Inside a microscope's viewing head, this nut clamps the brass tube on which both eyepiece barrels swing. Distances run inward from the outer face of the head's front wall.

- Wall: 6 mm thick, with a 22 mm hole for the tube. The tube's collar bears on the outside.
- Tube: thread M21 × 1 from 6.6 to 10.5 mm, where the tube ends. Light passes through it.
- Pull on the joint: 250 N when someone lifts the instrument by its barrels.
- Room: 18 mm around the tube's axis.
- Access: only from the side, through the housing's open underside. No socket or ring spanner fits over the end.
- Tightened once at assembly and then secured.
- 2,000 a year.

Since only the rim can be reached, I make the nut round and drill six 2.5 mm holes into it, 60° apart. A short bar in one hole turns it, and the next hole comes round within a sixth of a turn.

The outside is 28 mm, which, less the 0.3 mm chamfer, gives a bearing ring 2.7 mm wide around the 22 mm hole and stays well inside the room. The thickness is 4.5 mm, so the nut ends flush with the tube and nothing stands into the light.

About 3.9 mm of thread engages. With half of that taken as metal in shear, 250 N gives 250 / (π × 21 × 3.9 × 0.5) = 2 MPa, so strength isn't the issue. Brass turns cleanly to a fine thread, and thread locker keeps the nut in place.

The model, in FreeCAD:

```python
"""Hinge nut. The tube's axis is z; z = 0 is the outer face of the head's front wall, and inward is -z."""

import math
import FreeCAD as App
import Part
from FreeCAD import Vector


def polar(r, degrees, z=0):
    return Vector(r * math.cos(math.radians(degrees)), r * math.sin(math.radians(degrees)), z)


FACE_WALL = 6
HINGE_THREAD = 21
NUT_Z = -10.5

height = -FACE_WALL - NUT_Z
base = Vector(0, 0, NUT_Z)
blank = Part.makeCylinder(28 / 2, height, base).cut(Part.makeCylinder(HINGE_THREAD / 2, height, base))
# Square corners are broken.
blank = blank.makeChamfer(0.3, [e for e in blank.Edges if isinstance(e.Curve, Part.Circle)])

# for a bar, from the side
holes = [
    Part.makeCylinder(2.5 / 2, 0.5 + 4.5, polar(14 + 0.5, a, (NUT_Z - FACE_WALL) / 2), -polar(1, a))
    for a in range(30, 360, 60)
]

result = blank.cut(holes)
Part.show(result)
```
